Air has to get from the dust bin of a robot vacuum to its blower through a sealed passage under the deck, whose flat underside is at z = 68.2 mm. With x and y from the robot's middle and z from the floor, the air leaves the bin's well through an opening at x = -73 to -21 and z = 47.5 to 57.5, in a wall whose face is at y = 45.2 at the top and leans by 0.6° toward the bin going down; the blower's 26 mm inlet looks up at x = -80, y = 82 from z = 42, with a 3 mm foam ring on it, and a scanner's mounting ear, 4 mm in radius, stands at x = -29, y = 82. The passage is under 2,200 Pa of suction and goes into 30,000 robots yearly.

A closed duct can't be moulded in one piece, but the deck is already a flat roof. The duct is therefore an open ABS trough, 24 mm deep with 2 mm walls, whose rim is welded to the deck's underside. With 0.6° of draft it draws straight.

In plan it covers bin outlet and blower inlet and cuts the corner between them with a slanting side, which passes the scanner's ear by 7 mm. The area is about 3,460 mm², so suction pulls the floor up with 0.00346 × 2,200 = 7.6 N, little for a 2 mm floor.

The front face leans by the same 0.6° as the well's wall and lies against it. Its opening starts at z = 47.5 and runs up to the rim, so it needs no slide. But the weld holds only the rim, and the face is drawn 0.03 mm off the wall, so the weld alone wouldn't seal the passage here. The joint is about 110 mm long, down both sides and along the floor; a gap of 0.2 mm, which mouldings easily have, would let air in through 22 mm². So after welding, a bead of thick ABS cement is laid in the outer corner between trough and wall, from the rim down one side, along the floor's edge and up the other side to the rim. That costs each deck one more step, and a wait until the cement has set.

The floor's underside is at z = 44, which squeezes the blower's foam ring from 3 to 2 mm. The 26 mm hole in it matches the inlet.

CAD program (CadQuery, mm):

```python
"""Suction duct."""

from math import radians, tan
import cadquery as cq

DRAFT = 0.6  # degrees, on all hidden walls, ribs and bosses
LEAN = tan(radians(DRAFT))
THIN = 2.0
BODY_R = 167.5
DECK_Z = 68.2
DECK_TOP = 70.6
BIN_Y1 = 41
BIN_TOP = 67.5
GASKET_GAP = 2.2
OUTLET_X0 = -73
OUTLET_X1 = -21
OUTLET_Z0 = 47.5
BLOWER_AT = (-80, 82)
BLOWER_EYE_D = 26
DUCT_Z, DUCT_PLAN = 44, [(-82, 44), (-16, 44), (-16, 54), (-66, 102), (-99, 102), (-99, 62)]


def outline(points, r, grow=0):
    """A polygon, grown by so much all round, with corners of radius r."""
    wire = cq.Workplane("XY").polyline(points).close()
    if grow:
        wire = wire.offset2D(grow, "intersection")
    sketch = cq.Sketch().face(wire.val()).vertices().fillet(r).reset()
    return cq.Workplane("XY").placeSketch(sketch)


def extrude_drafted(profile, z0, z1):
    """An extrusion from z0 down to z1 that narrows as it goes."""
    return profile.extrude(z0 - z1, taper=DRAFT).mirror("XY").translate((0, 0, z0))


def make_duct():
    """Its rim is welded to the deck; a bead of thick ABS cement then seals its front to the well's wall, down both sides and along the floor"""
    face_y = lambda z: BIN_Y1 + GASKET_GAP + THIN - (BIN_TOP - z) * LEAN + 0.03
    duct = extrude_drafted(outline(DUCT_PLAN, 6), DECK_Z, DUCT_Z)

    inside = [(x, max(y, face_y(DECK_Z))) for x, y in DUCT_PLAN]
    duct = duct.cut(extrude_drafted(outline(inside, 4, -THIN), DECK_Z, DUCT_Z + THIN))

    front = (
        cq.Workplane("YZ")
        .polyline([(0, DUCT_Z - 1), (face_y(DUCT_Z - 1), DUCT_Z - 1), (face_y(DECK_TOP), DECK_TOP), (0, DECK_TOP)])
        .close()
        .extrude(-BODY_R)
    )
    duct = duct.cut(front)

    x0, x1 = OUTLET_X0 - 0.5, OUTLET_X1 - 3
    outlet = cq.Workplane("XY").center((x0 + x1) / 2, BIN_Y1 + 4).rect(x1 - x0, 8)
    duct = duct.cut(extrude_drafted(outlet, DECK_Z, OUTLET_Z0))

    eye = cq.Workplane("XY", origin=(*BLOWER_AT, DUCT_Z)).circle(BLOWER_EYE_D / 2).extrude(THIN)
    return duct.cut(eye)


result = make_duct()
```
